- Spaces two rows of nine balls between a slit sleeve (26.2 mm outside, 25.4 mm across the roots of its nine lengthwise ball tracks) and a hardened cone in a rod brake. It carries no braking force.
- Datum: the plane of the 9 mm balls, x = 0, their centres on a 17.2 mm radius. The 8 mm balls are at x = 9.5, on 16.7 mm. Both rows have 40 degree spacing.
- Cone: 21.7 mm radius at x = 0, narrowing 6 degrees toward the 8 mm row. Ahead of x = -2.6 it is a plain 44 mm bore.
- The balls shift sideways by up to 0.6 mm as the sleeve closes.
- A light spring pushes on the front at x = -6, 16.8 to 18.8 mm from the axis. A 30 mm boss at x = 15.8 must stop the part after 0.5 mm of travel.
- Balls go in from outside; two 0.8 mm wire rings keep them in until the cone is on.
- Greased; 3,000 a year.

No braking force passes through it, so a light plastic that slides well in grease is right: acetal. Eight windows and two grooves would be slow to cut, so I mould it.

Nine balls don't divide into a simple mould, but four slides can reach them all. Each row has four windows, three with two balls and one with three, and every window is cut straight along its slide's direction. Inside a window the edges are scalloped, so each ball keeps its own pocket, with 0.1 mm to spare lengthwise and 0.7 mm sideways for its shift.

The outside follows bore and cone at 0.6 mm distance. Two grooves 1 mm wide sink the wire rings below that surface, clear of the cone.

The part is 21.3 mm long, from the spring to 0.5 mm short of the boss. At the rear a lip closes in to 27 mm. It passes round the sleeve but lands on the 30 mm boss, so when the cone moves on it leaves the balls loose.

CAD program (FreeCAD, mm):

```python
"""Ball retainer. A cage with four scalloped windows for each row.

z = 0 is its front face, at x = -6 in the brief, and z runs the same way as x.
Sizes that end in _AT are stations along the rod from the front face of the brake's housing; x = 0 is at 50.2.
"""

import FreeCAD as App
import Part
from FreeCAD import Vector
from math import cos, radians, sin, tan

RELEASE_AT = 30
RELEASE_L = 7
RING_AT = RELEASE_AT + RELEASE_L
RING_L = 28
RING_MOUTH = 44
CONE = 6
TRACK_D = 25.4
BALLS, LARGE_BALL, SMALL_BALL, LARGE_ROW_AT = 9, 9, 8, 50.2  # the slit lies between two tracks
SMALL_ROW_AT = LARGE_ROW_AT + (LARGE_BALL - SMALL_BALL) / 2 * (1 + 1 / cos(radians(CONE))) / tan(radians(CONE))
ROWS = ((LARGE_BALL, LARGE_ROW_AT), (SMALL_BALL, SMALL_ROW_AT))
BALL_ANGLES = [(k + 0.5) * 360 / BALLS for k in range(BALLS)]
RETAINER_AT, RETAINER_L, RETAINER_BORE, RETAINER_GAP, POCKET_PLAY = 44.2, 21.3, 32.8, 0.6, 0.2
RETAINER_LIP_D, RETAINER_LIP, POCKET_DRIFT = 27, 1.5, 0.6  # the balls drift sideways with their tracks as the sleeve closes
CLIP_WIRE = 0.8
CLIP_LEAN = 50


def half_section(points):
    """The half section through (radius, z) points, to be revolved about z."""
    corners = [Vector(r, 0, z) for r, z in points]
    return Part.Face(Part.makePolygon(corners + corners[:1]))


def groove(top_d, root_d, start, width):
    """The corners of a square groove, from start onward."""
    return [(top_d / 2, start), (root_d / 2, start), (root_d / 2, start + width), (top_d / 2, start + width)]


def cone_radius(station):
    """Radius of the taper ring's cone where it touches both rows of balls."""
    return TRACK_D / 2 + LARGE_BALL / 2 * (1 + 1 / cos(radians(CONE))) - (station - LARGE_ROW_AT) * tan(radians(CONE))


def clip_place(ball, row_at):
    """Radius and station of the wire clip that lies on the front of a row of balls."""
    reach = (ball + CLIP_WIRE) / 2
    return (TRACK_D + ball) / 2 + reach * cos(radians(CLIP_LEAN)), row_at - reach * sin(radians(CLIP_LEAN))


RING_CONE = [(RING_MOUTH / 2, (cone_radius(RING_AT) - RING_MOUTH / 2) / tan(radians(CONE))), (cone_radius(RING_AT + RING_L), RING_L)]
RETAINER_INSIDE = [(RETAINER_BORE / 2 + 0.3, 0), (RETAINER_BORE / 2, RETAINER_L - RETAINER_LIP), (RETAINER_LIP_D / 2, RETAINER_L - RETAINER_LIP), (RETAINER_LIP_D / 2, RETAINER_L)]
RETAINER_OUTSIDE = [(r - RETAINER_GAP, z) for r, z in (
    (cone_radius(RETAINER_AT + RETAINER_L), RETAINER_L), (RING_MOUTH / 2, RING_AT + RING_CONE[0][1] - RETAINER_AT), (RING_MOUTH / 2, 0))]
CLIP_GROOVES = [(RING_MOUTH, 2 * r - CLIP_WIRE - 0.1, at - RETAINER_AT - 0.5, 1) for r, at in (clip_place(*row) for row in ROWS)]


def window_way(angle):
    """Which of the retainer's four windows a ball lies in, and enters by."""
    return 90 * round(angle / 90) % 360


def window_places(ball, way):
    """Where a row's balls lie across the window that opens that way."""
    return [(TRACK_D + ball) / 2 * sin(radians(angle - way)) for angle in BALL_ANGLES if window_way(angle) == way % 360]


def pocket(place, z, width):
    """A slot along y, centred on (place, z), that runs out along x."""
    r = width / 2
    low, high = place - POCKET_DRIFT, place + POCKET_DRIFT
    outline = Part.Wire([
        Part.LineSegment(Vector(0, low, z - r), Vector(0, high, z - r)).toShape(),
        Part.Arc(Vector(0, high, z - r), Vector(0, high + r, z), Vector(0, high, z + r)).toShape(),
        Part.LineSegment(Vector(0, high, z + r), Vector(0, low, z + r)).toShape(),
        Part.Arc(Vector(0, low, z + r), Vector(0, low - r, z), Vector(0, low, z - r)).toShape(),
    ])
    return Part.Face(outline).extrude(Vector(RING_MOUTH, 0, 0))


origin, axis = Vector(0, 0, 0), Vector(0, 0, 1)

retainer = half_section([*RETAINER_INSIDE, *RETAINER_OUTSIDE]).revolve(origin, axis, 360)
for sizes in CLIP_GROOVES:
    retainer = retainer.cut(half_section(groove(*sizes)).revolve(origin, axis, 360))
for ball, row_at in ROWS:
    z = row_at - RETAINER_AT
    for way in range(0, 360, 90):
        places = window_places(ball, way)
        window = Part.makeBox(RING_MOUTH, max(places) - min(places), 0.8 * ball, Vector(0, min(places), z - 0.4 * ball))
        window = window.multiFuse([pocket(place, z, ball + POCKET_PLAY) for place in places]).removeSplitter()
        window.rotate(origin, axis, way)
        retainer = retainer.cut(window)

result = retainer.removeSplitter()
Part.show(result)
```
